- Carries a servomotor's torque to the large gear in a robot's waist.
- Datum: the shoulder on the motor shaft. From there the shaft is 32 mm thick and 37 mm long, with a 10 × 8 mm key standing 3 mm proud and an M8 thread in its end. A 40 mm end washer goes on that thread.
- Mating gear: module 2.5, 96 teeth, 20° pressure angle, 18 mm wide, from 19 to 37 mm; axes 150 mm apart. Its teeth are thinned by 0.12 mm.
- The wall of the oil chamber comes within 36 mm of the shaft's axis.
- Peak torque 53 N m both ways, up to 3,450 rpm, in oil.
- Quantity: 500 a year.

A 150 mm centre distance with 96 teeth of module 2.5 leaves 24 teeth for the pinion, a ratio of 4. The tips run at 32.5 mm radius, 3.5 mm clear of the wall. The teeth are 20 mm wide, so they overlap the gear by 1 mm on each side.

At 53 N m the tooth force is 53 / 0.03 = 1.8 kN. Each pinion tooth meets the load four times as often as a gear tooth, so the pinion is case-hardened 16MnCr5. Hobbing is accurate enough here, with the teeth thinned by 0.12 mm for play. Only the bore is ground after hardening.

The 48 mm hub is smaller than the tooth roots, so the hob runs out freely, and it leaves 4 mm at the keyway's corners. The pinion is 38 mm long, 1 mm more than the shaft, so the end washer clamps it against the shoulder.

The part in CadQuery (millimetres):

```python
"""Waist pinion. The shoulder on the motor shaft lies at z = -13, and the shaft points to -z."""

import math
import cadquery as cq


def polar(length, angle, origin=(0, 0)):
    return origin[0] + length * math.cos(math.radians(angle)), origin[1] + length * math.sin(math.radians(angle))


PILOT_LENGTH = 10
SHAFT_SHOULDER = -PILOT_LENGTH - 3  # it keeps the gear's hub clear of the seal

SHAFT = 32
NOSE = 50
KEY = (10, 8, 28, 5)  # width, height, length, depth in the shaft
KEYWAY_TOP = SHAFT / 2 - KEY[3] + KEY[1] + 0.3

MODULE = 2.5
PINION_TEETH = 24
BACKLASH = 0.12
PINION_END = -NOSE - 1
PINION_WIDTH = 20
PINION_HUB = 48


def involute(plane, teeth):
    """The outline of a 20 degree spur gear, with a tooth on X."""
    pitch, pressure = MODULE * teeth / 2, math.radians(20)
    base, root, tip = pitch * math.cos(pressure), pitch - 1.25 * MODULE, pitch + MODULE

    def half_angle(r):
        roll = math.acos(min(base / r, 1))
        return math.degrees((math.pi * MODULE / 2 - BACKLASH) / (2 * pitch) + math.tan(pressure) - pressure - math.tan(roll) + roll)

    radii = [root + (tip - root) * k / 5 for k in range(6)]
    step = 360 / teeth
    gear = plane.moveTo(*polar(root, -half_angle(root)))
    for middle in (k * step for k in range(teeth)):
        rising, falling = ([polar(r, middle + way * half_angle(r)) for r in radii] for way in (-1, 1))
        gear = (
            gear.spline(rising[1:], includeCurrent=True)
            .threePointArc(polar(tip, middle), falling[-1])
            .spline(falling[-2::-1], includeCurrent=True)
            .threePointArc(polar(root, middle + step / 2), polar(root, middle + step - half_angle(root)))
        )
    return gear.close()


end = cq.Workplane("XY", origin=(0, 0, PINION_END))
hub_length = SHAFT_SHOULDER - PINION_END

hub = end.circle(PINION_HUB / 2).extrude(hub_length)
bore = end.circle(SHAFT / 2).extrude(-PINION_END)
hub_keyway = end.box(KEYWAY_TOP, KEY[0], hub_length, centered=(False, True, False))

pinion = involute(end, PINION_TEETH).extrude(PINION_WIDTH).union(hub).cut(bore).cut(hub_keyway)

result = pinion
```
